Behind the brush roller of a robot vacuum, a strip must stop the dirt that the bristles throw back and turn it up into the bin's throat.
- Its seat is a flat face that leans back 30 degrees from the vertical and runs from 7 to 14.3 mm above the floor.
- The face is 150 mm wide between two end walls.
- The strip has to touch the floor, pass over joints and grit, and spring back.
- The roller has a radius of 20 mm and turns at 1,100 rpm. Its axis is 21.1 mm from the seat's face, measured square to it.
- Indoor floors, dust, some damp.
- 150,000 a year.

The roller leaves 21.1 - 20 = 1.1 mm in front of the glue face, and this settles the thickness: at 1 mm the bristle tips just pass, at 2 mm they would beat on the strip all the time.

Along the slope it is 7 / cos 30 = 8.1 mm from the face's lower edge to the floor. I make the strip 15 mm high, so 6.9 mm remain for the glue, and its top stays below the end of the face. The free 8.1 mm of soft rubber folds back over a joint and recovers.

It is 149 mm long, half a millimetre short of each end wall, so it doesn't buckle when it is laid in. The corners have a 1 mm radius. A flat shape like this is cut from sheet with a steel-rule die and needs no mould.

The model, in CadQuery:

```python
"""Scraper lip, drawn flat about its own middle: x runs along it, y up the slope, and its glue face is at z = 0."""

import cadquery as cq

MOUTH_X = (-70, 80)

LIP = (MOUTH_X[1] - MOUTH_X[0] - 1, 15, 1)

result = (
    cq.Workplane("XY")
    .box(*LIP, centered=(True, True, False))
    .edges("|Z")
    .fillet(1)
)
```
